Inside a waterjet cutting head, this part leads water from the valve seat down to the orifice.

- It lies in a steel tube with a 10.1 mm bore, 234 mm long. The tube's lower end is the datum.
- Seat and orifice mount each have a male cone of 59°, 5 mm across at the tip and 8 mm at the root. They face each other along the bore.
- The orifice's tip stands at 1.7 mm, the seat's at 228.0 mm. Both must seal metal to metal, and are pressed on by screwing the head together.
- Water: 420 MPa, 3 litres a minute, switched on and off all day.
- The surrounding tube can't be counted on to support it.
- 150 a year.

Drilling a narrow water passage 230 mm deep would be slow and likely to wander. I start from drawn high-pressure tube instead, 10 mm outside with a 3.2 mm bore. It drops into the 10.1 mm hole, and the gap is filled with retaining compound.

At the bore, 420 MPa gives √3 × 420 × 25 / (25 − 2.56) = 810 MPa. Cold-drawn 316 with a yield of 760 MPa would yield there, so the tube is bought autofrettaged. The whole wall would yield only near 1,000 MPa.

Only the ends are turned. Each gets a 60° cone with a 7 mm mouth. Against a 59° male cone it touches first at the 5 mm tip, a narrow ring that seals with little force; the water pushes back there with 8.2 kN. Each tip sinks in by 1.73 mm, which makes the liner 229.7 mm long.

The cones cut away the autofrettaged layer where the wall is thinner. At the 5 mm ring, 420 MPa gives √3 × 420 × 25 / (25 − 6.25) = 970 MPa, so with the cones merely turned, the ends would yield. Before it goes into the head, the coned liner must be autofrettaged again, at 500 MPa between plugs with the same 59° cones. The whole wall at that ring would yield only near 610 MPa.

CAD program (CadQuery, mm):

```python
"""Nozzle liner. It stands upright, with z = 0 at the robot's wrist centre; the lower end of the surrounding tube, the brief's datum, lies at z = -417.08."""

import math
import cadquery as cq

MALE_CONE, FEMALE_CONE = 59, 60  # high-pressure joints seal metal on metal, at the male cone's tip


def cone_length(wide, narrow, angle): return (wide - narrow) / 2 / math.tan(math.radians(angle / 2))


SEAT_Z = -181.5
SEAT_L = 4
LINER_D, LINER_BORE = 10, 3.2  # a length of drawn high-pressure tube, bonded into the nozzle tube, holds the water and both cones
HEAD_TIP, HEAD_MOUTH, HEAD_ROOT = 5, 7, 8  # cones of seat and orifice: the water pushes on a tip with 8 kN, and 60 N m seal it
HEAD_CONE, HEAD_SUNK, HEAD_SEAT = cone_length(HEAD_ROOT, HEAD_TIP, MALE_CONE), cone_length(HEAD_MOUTH, HEAD_TIP, FEMALE_CONE), cone_length(HEAD_MOUTH, LINER_BORE, FEMALE_CONE)
SEAT_TOP = SEAT_Z + HEAD_SUNK
SEAT_LOW = SEAT_TOP - 2 * HEAD_CONE - SEAT_L
MIXER_FLOOR = -421
ORIFICE_FLANGE = (12, 3)
ORIFICE_TOP = MIXER_FLOOR + ORIFICE_FLANGE[1] + HEAD_CONE
NOZZLE_LOW, NOZZLE_FLOOR = ORIFICE_TOP - HEAD_SUNK, SEAT_LOW + HEAD_SUNK

edge = 0.3
outer = [
    (LINER_D / 2 - edge, NOZZLE_LOW),
    (LINER_D / 2, NOZZLE_LOW + edge),
    (LINER_D / 2, NOZZLE_FLOOR - edge),
    (LINER_D / 2 - edge, NOZZLE_FLOOR),
]
inner = [
    (HEAD_MOUTH / 2, NOZZLE_LOW),
    (LINER_BORE / 2, NOZZLE_LOW + HEAD_SEAT),
    (LINER_BORE / 2, NOZZLE_FLOOR - HEAD_SEAT),
    (HEAD_MOUTH / 2, NOZZLE_FLOOR),
]

result = (
    cq.Workplane("XZ")
    .polyline(outer + inner[::-1])
    .close()
    .revolve(360, (0, 0), (0, 1))
)
```
